A long floor track is roofed by folded sheet covers. The last cover at each end is open, and this part closes it against spray, feet and dropped tools.

- Cover's outer profile: 960 mm wide and 398 mm high, with 115 mm chamfers at the two upper corners and an open underside. The sheet is 1.9 mm thick, with outer bend radii of about 5 mm.
- The part is joined to the cover's end edge for good, and both are painted together.
- Behind it, a steel buffer plate stands 13.6 mm inside the cover's end. The part must not touch it.
- No edge may stand out beyond the cover, where a trouser leg would catch.
- Load: a kick or a knee, nothing from the machine.
- 40 a year.

With less than 14 mm of depth behind it, a flat sheet is the safe choice. Flanges folded inward would come close to the buffer plate and would need five more bends.

A flat sheet can't stop a kick alone: its lower edge is free over 960 mm and gives 13.6 mm under roughly 100 N, so it would knock against the buffer plate. I therefore ask the plate's designer for a 10 mm rubber sheet, 700 × 80 mm, glued to the plate's outer face from the level of the cap's lower edge upward. It leaves 3.6 mm free at rest and catches the cap before it reaches the steel. The cap needs it from the first day, and its own back stays flat to clear it.

I laser-cut it from 1.9 mm DC01, the thickness of the cover, so that both edges melt alike in the weld. The outline is the cover's outer profile, 960 × 398 mm with 115 mm chamfers. The sheet therefore laps over the end of the cover instead of fitting inside it: a small error in folding shows as a step and not as a gap. Where the cap's edge stands out, it is ground flush with the cover before coating, so that no trouser leg catches. Corners have a 5 mm radius to follow the bends.

The lower edge ends level with the cover's. Cap and cover are welded without a break along the five closed sides, which seals the seam, then powder coated as one.

The part in build123d (millimetres):

```python
"""End cap, drawn lying flat: y is the height above the floor, and z points out of the cover, whose end edge is at z = 0."""

import math
from build123d import *

X, Y, Z = Vector(1, 0, 0), Vector(0, 1, 0), Vector(0, 0, 1)


def across(axis, level):
    """A sketch plane square to an axis; its coordinates are the other two, in order."""
    return Plane.YZ.offset(level) if axis is X else Plane.XZ.offset(-level) if axis is Y else Plane.XY.offset(level)


def outline(points, r=0):
    face = Face(Wire.make_polygon([(*p, 0) for p in points]))
    face = face if face.normal_at().Z > 0 else Face(Wire.make_polygon([(*p, 0) for p in points[::-1]]))
    return face.fillet_2d(r, face.vertices()) if r else face


def prism(face, axis, span, mode=Mode.ADD):
    extrude(across(axis, span[0]) * face, span[1] - span[0], dir=axis, mode=mode)


COVER_X = 480
COVER_LOW = 352
COVER_TOP = 750
COVER_CHAMFER = 115
COVER_T = 1.9


def cover_line(inset, low=COVER_LOW):
    x, top, chamfer = COVER_X - inset, COVER_TOP - inset, COVER_CHAMFER - inset * (2 - math.sqrt(2))
    return [(-x, low), (-x, top - chamfer), (chamfer - x, top), (x - chamfer, top), (x, top - chamfer), (x, low)]


with BuildPart() as p:
    prism(outline(cover_line(0), 5), Z, (0, COVER_T))

result = p.part
```
